This part guides a drone's slide-in lithium battery and carries the circuit boards above it. Axes: x forward, y left, z up from the ground.

- Battery: enters from behind at x = -35.7 and ends at x = 20.1. Half width 9.95 at the mouth, narrowing 0.55° a side; z 15.65 to 47.45 there, 16.2 to 46.9 at the nose. Each flank has a lug 1.2 high, x 8 to 18, z 27.6 to 29.6. Upside down it must not enter.
- Its latch, 6.6 wide, reaches x = -31.6 and lifts to z = 15.7.
- Main board grommets: undersides at z = 50.7, at (-27, ±7.6) and (17, ±6). Their 1.4 mm screws end at z = 47.9.
- Contact board: underside z = 51.2, 1.4 mm screws at (-33, ±9.3) that end at z = 48.2. The upper shell holds this board down. Its connector is 14.4 wide and hangs to z = 47.6, back from x = -32.8.
- Shell bosses: (23.2, ±6.5), top z = 15.1.
- Shell rests under the mouth: x = -36.6 to -32.2, y = ±4.2 to ±5.4, top z = 14.55. Guides stand beside the mouth, at y = ±11.3 at their top, z = 24.3.
- Five wires, 3.4 wide together, need gripping on each flank at x = 17.4 and -24.3.

A 10 g landing puts 7.5 N on it. It must not feed a fire. 100,000 a year.

It lies between lithium cells and the circuit boards, so I mould it in flame-retardant ABS. The grade must be rated V-0 at 1 mm, the thickness of the walls; many reach that only from 1.5 mm. The battery's own taper of 0.55° serves as draft: one slide draws the whole tunnel out backward, and the outside parts at half height.

Walls are 1 mm, with 0.15 mm of play beside the pack. A groove along each flank takes the lugs. It lies below the middle, so an upside-down pack stops at the mouth. The tunnel's corners have only 0.2 mm radius, to clear the pack's square edges.

Four posts rise to the grommets and two more to the contact board, so both boards screw down from above. Their screw holes run through the roof into the tunnel. The screws end at least 0.4 mm short of it; longer ones must not be used, as they could pierce the battery. The roof is notched 15 mm wide for the connector, and the floor is open 7.4 mm wide from the mouth for the latch. Two lugs at the front take the screws into the shell's bosses. The mouth lies on the shell's rests and is held down through the contact board, so the lugs don't carry the battery alone.

Pairs of ribs on the flanks stand 3.4 mm apart at the top and close to about 3.1 lower down, which pinches the wires. The floor also has rows of 1.8 mm holes.

CAD program (CadQuery, mm):

```python
"""Battery tray."""

import math
import cadquery as cq

DRAFT = 0.7
SIDES = (1, -1)  # left, right
SMALL = {"pilot": 1.1, "clear": 1.6, "boss": 3.2}  # thread-forming, for covers and boards
TUNNEL_X, TUNNEL_HALF, TUNNEL_Z = (-35.7, 20.5), 10.1, (15.55, 47.55)  # at the mouth
TUNNEL_DRAFT, TRAY_WALL = 0.55, 1
TUNNEL_CORNER = 0.2  # clears the pack's square edges
TRAY_SCREW = (23.2, 6.5)
TRAY_HOLE_D, TRAY_COLUMNS, TRAY_ROWS = 1.8, (2.4, 5.3, 8.2), [-26 + 3 * k for k in (*range(6), *range(8, 14))]
LATCH_WINDOW = (-29.6, 3.7)
KEY_Z = (27.6, 29.6)
KEY_H = 1.2
COMBS, COMB_GAP = {"Front": 17.4, "Rear": -24.3}, 3.3  # x of the ribs that grip each arm's five wires
CONTACT_BLOCK = (4.4, 14.4, 3.6)
BOARD_Z = 51.2
CONTACT_SCREW = (-33, 9.3)
BOARD_SCREWS, GROMMET = [(-27, 7.6), (17, 6)], (4.4, 3, 0.5)  # grommet: flange, groove, flange thickness as fitted


def tan(degrees):
    return math.tan(math.radians(degrees))


def both_sides(half):
    """A whole end view from its left side."""
    return [*half, *((-y, z) for y, z in half[::-1])]


def across(side_view):
    """A side view (x, z) drawn over the whole width."""
    return cq.Workplane("XZ").polyline(side_view).close().extrude(60, both=True)


def peg(x, y, d, z0, z1, draft):
    """A pin or boss of diameter d at z0, which narrows by draft on its way down to z1."""
    h = z0 - z1
    return cq.Solid.makeCone(d / 2, d / 2 - h * tan(draft), h, cq.Vector(x, y, z0), cq.Vector(0, 0, -1))


def block(length, width, x, y, z0, z1, draft):
    """A rectangular block from z0 to z1, leaning in by draft on the way."""
    lean = abs(z1 - z0) * tan(draft)
    return (
        cq.Workplane("XY", origin=(x, y, z0))
        .rect(length, width)
        .workplane(offset=z1 - z0)
        .rect(length - 2 * lean, width - 2 * lean)
        .loft(ruled=True)
    )


def along(section, x0, x1, corner):
    """A loft between the end views at x0 and x1, with rounded floor and roof corners."""
    ends = []
    for x in (x0, x1):
        points = section(x)
        end = cq.Sketch().polygon([*points, points[0]]).vertices("<Y or >Y").fillet(corner)
        ends.append(end.moved(cq.Location((0, 0, x))))
    return cq.Workplane("YZ").placeSketch(*ends).loft(ruled=True)


def tunnel(x, grow=0.0):
    """The tunnel's half width, floor and roof at x."""
    taper = (x - TUNNEL_X[0]) * tan(TUNNEL_DRAFT) - grow
    return TUNNEL_HALF - taper, TUNNEL_Z[0] + taper, TUNNEL_Z[1] - taper


def key_band(x, grow=0.0):
    """Half width, floor and roof of the grooves that the pack's lugs run in."""
    taper = (TUNNEL_X[1] - x) * tan(TUNNEL_DRAFT) + 0.4 + grow
    return tunnel(x, grow)[0] + KEY_H, KEY_Z[0] - taper, KEY_Z[1] + taper


def core_section(x):
    (half, z0, z1), (key, low, high) = tunnel(x), key_band(x)
    return both_sides([(half, z0), (half, low), (key, low), (key, high), (half, high), (half, z1)])


def tray_section(x):
    (half, z0, z1), (key, low, _) = tunnel(x, TRAY_WALL), key_band(x, TRAY_WALL)
    return both_sides([(half, z0), (half + 0.12, low), (key, low), (key + 0.06, middle), (half + 0.16, middle + 0.7), (half, z1)])


middle, post_top = sum(TUNNEL_Z) / 2, BOARD_Z - GROMMET[2]
tray_lug_z = tunnel(TUNNEL_X[1], TRAY_WALL)[1]
x0, x1 = TUNNEL_X

tray = along(tray_section, x0, x1, 1.4)
tray = tray.cut(across([(x0 - 1, 13), (x0 + 0.18, 13), (x0, middle), (x0 + 0.18, 50), (x0 - 1, 50)]))

# All that lies ahead of the tray's drafted front face, over its lugs.
front_z = tray_lug_z + TRAY_WALL
tray = tray.cut(across([(x1, front_z), (x1 + 30, front_z), (x1 + 30, front_z + 50), (x1 - 50 * tan(TUNNEL_DRAFT), front_z + 50)]))

for side in SIDES:  # board posts, wire combs and screw lugs
    for x, y in BOARD_SCREWS:
        tray = tray.union(cq.Workplane(obj=peg(x, side * y, SMALL["boss"] + 0.6, post_top, TUNNEL_Z[1] - 1, -1)))
    tray = tray.union(cq.Workplane(obj=peg(CONTACT_SCREW[0], side * CONTACT_SCREW[1], SMALL["boss"], BOARD_Z, TUNNEL_Z[1] - 1, -1)))

    for x in COMBS.values():
        y = side * (tunnel(x, TRAY_WALL)[0] + 0.25)
        for way in SIDES:
            tray = tray.union(block(0.9, 1.4, x + way * (COMB_GAP + 1) / 2, y, 45, middle - 0.1, -0.55))

    lug_x = (x1 - 1, TRAY_SCREW[0] + 2.1)
    lug = (
        cq.Workplane("XY", origin=(sum(lug_x) / 2, side * TRAY_SCREW[1], tray_lug_z))
        .box(lug_x[1] - lug_x[0], 4.2, TRAY_WALL, centered=(True, True, False))
        .faces(">X")
        .edges("|Z")
        .fillet(2)
    )
    tray = tray.union(lug)

    pilots = (
        cq.Workplane("XY", origin=(0, 0, TUNNEL_Z[1] - 2))
        .pushPoints([(x, side * y) for x, y in BOARD_SCREWS])
        .circle(SMALL["pilot"] / 2)
        .extrude(post_top - TUNNEL_Z[1] + 2)
    )
    contact_pilot = peg(CONTACT_SCREW[0], side * CONTACT_SCREW[1], SMALL["pilot"] + 0.04, BOARD_Z, TUNNEL_Z[1] - 2, DRAFT)
    clearance = cq.Workplane("XY", origin=(TRAY_SCREW[0], side * TRAY_SCREW[1], 13)).circle(SMALL["clear"] / 2).extrude(5)
    tray = tray.cut(pilots).cut(cq.Workplane(obj=contact_pilot)).cut(clearance)

tray = tray.cut(along(core_section, x0 - 1, x1 + 0.01, TUNNEL_CORNER))

# floor holes
floor_cut = TUNNEL_Z[0] + 1 - 13
window_length = LATCH_WINDOW[0] - (x0 - 1)
window = cq.Workplane("XY", origin=(x0 - 1, 0, 13)).box(window_length, 2 * LATCH_WINDOW[1], floor_cut, centered=(False, True, False))
spots = [(x, y) for x in TRAY_ROWS for y in TRAY_COLUMNS] + [(-29.4, 6), (-31.2, 8.2), (-33, 6)]
holes = (
    cq.Workplane("XY", origin=(0, 0, 13))
    .pushPoints([(x, side * y) for x, y in spots for side in SIDES])
    .circle(TRAY_HOLE_D / 2)
    .extrude(floor_cut)
)
tray = tray.cut(window).cut(holes)

# room for the contact block
tray = tray.cut(block(-30 - (x0 - 1), CONTACT_BLOCK[1] + 0.6, (x0 - 1 - 30) / 2, 0, 46, 52, -DRAFT))

result = tray
```
